- Closes the top of a riveter's head and holds a hollow plug, which the user unscrews to clean the jaws.
- Datum: the plug's axis; x toward the handles.
- The plug has an M12 x 1 thread. Its head rests on the plate, and the thread starts 1.5 mm below that head and runs down to 8.8 mm.
- A spring under the plug pushes it up with up to 52 N.
- The head has a recess 2 mm deep and 19.6 mm wide, from x = -9.5 to the head's rear edge at 13.5. Its front corners are rounded to 2.5 mm. Side openings 8.6 mm wide, centred on x = 6, run out to the head's sides, 27 mm apart.
- M2.5 threads in the aluminium at x = 6, 10.8 mm each side of the axis.
- Below the recess is a 17 mm bore, free for 11 mm.
- The top should be flush. 30,000 a year.

The recess asks for a 2 mm plate, but the plug's thread starts 1.5 mm down, so a flat plate would hold it by half a turn. A collar drawn 3 mm down from the sheet makes the threaded hole 5 mm deep and engages 3.5 mm of the plug. It is 13 mm outside and stands free in the 17 mm bore.

DC01 steel draws well and takes a better thread than the aluminium around it, for a plug that is opened again and again. The plate is pierced, drawn and blanked in one die, then tapped and zinc plated.

Its middle is 19 mm wide. Two tabs, 8 mm wide, reach out to the head's sides and carry 2.9 mm holes for the M2.5 screws. There the screws find solid metal beside the bore. When the plug is turned, the screws take the twist, first by their grip and then by their shanks. Their 0.2 mm of play in the holes lets the tabs' ends move 0.25 mm, and the side openings leave 0.3 mm.

CAD program (CadQuery, mm):

```python
"""Cap plate."""

import cadquery as cq

HEAD_HALF = 13.5
CAP_T = 2
CAP_TAB_X = 6
CAP_TAB_W = 8
CAP_FRONT, CAP_REAR, CAP_HALF, CAP_COLLAR_H = -9.2, 13.5, 9.5, 3
PLUG_THREAD = 12
SCREW_Y = 10.8
SCREW_CLEARANCE_D = 2.9
FINE_PITCH = 1
SCREWS = [(CAP_TAB_X, -SCREW_Y), (CAP_TAB_X, SCREW_Y)]


# The cap plate between the head's walls, with a tab through each
plate = (
    cq.Workplane("XY")
    .center((CAP_FRONT + CAP_REAR) / 2, 0)
    .rect(CAP_REAR - CAP_FRONT, 2 * CAP_HALF)
    .extrude(CAP_T)
)
tabs = (
    cq.Workplane("XY")
    .center(CAP_TAB_X, 0)
    .rect(CAP_TAB_W, 2 * HEAD_HALF)
    .extrude(CAP_T)
)
plate = plate.union(tabs)
plate = plate.edges("|Z").edges("not <X").fillet(1)
plate = plate.edges("|Z").edges("<X").fillet(2.5)

# a drawn collar, tapped for the plug
collar = (
    cq.Workplane("XY")
    .circle((PLUG_THREAD - FINE_PITCH + CAP_T) / 2)
    .extrude(-CAP_COLLAR_H)
)

result = (
    plate.union(collar)
    .faces(">Z")
    .workplane(origin=(0, 0, CAP_T))
    .hole(PLUG_THREAD)
    .pushPoints(SCREWS)
    .hole(SCREW_CLEARANCE_D)
)
```
